In an oil bath, the 3 mm bulb of a safety thermostat has to lie between two parallel heater tubes of 8.5 mm diameter, whose axes are level and 15.5 mm apart. Design the support that sets its place, three to a bath, 900 a year. The bulb should follow the liquid and not the tubes, so it needs at least 3 mm of clearance to each, and its top must stand above theirs so that it emerges first when the level sinks. A steel tie 4.6 mm wide wraps tubes, support and bulb together. A shelf can come down to 14 mm above the tube axes; the liquid reaches 200 °C and the tubes about 280 °C.

A small plate standing across the tubes does the whole job. I laser cut it from 2 mm stainless 304, then tumble and passivate it. It bears the heat, and its thin section carries little of it to the bulb.

Two arcs of 4.25 mm radius sit on the tubes and centre the plate between them. A notch of 1.5 mm radius in the top edge holds the bulb with its axis 5 mm above the tube axes. The clearance to each tube is then √(7.75² + 5²) − 4.25 − 1.5 = 3.5 mm. The bulb's top stands 6.5 mm up against the tubes' 4.25 mm, and well under the shelf.

The plate is 11 mm wide, which brings its upper corners just under the tie's sloping sides. The tie presses the bulb into the notch, and the plate needs no fastening of its own.

The part in CadQuery (millimetres):

```python
"""Bulb saddle. Sits between two legs of the heater and holds the cut-out's bulb off them, out of their plumes. Drawn lying flat: Y is up, and the origin is midway between the legs' axes"""

import cadquery as cq

HEATER_D = 8.5
HEATER_LEGS = (24.5, 39.5, 55)  # distances of the heater's legs from its middle one; the saddle sits between the last two
BULB_D = 3
BULB_RISE, SADDLE_SPAN, BULB_SADDLE = 5, HEATER_LEGS[2] - HEATER_LEGS[1], (11, 2)  # over the legs' axes; between them; width, thickness


def pair(pitch):
    return [(-pitch / 2, 0), (pitch / 2, 0)]


width, t = BULB_SADDLE
legs = cq.Workplane("XY").pushPoints(pair(SADDLE_SPAN)).circle(HEATER_D / 2).extrude(t)
bulb = cq.Workplane("XY").center(0, BULB_RISE).circle(BULB_D / 2).extrude(t)

result = (
    cq.Workplane("XY")
    .box(width, BULB_RISE, t, centered=(True, False, False))
    .cut(legs)
    .cut(bulb)
)
```
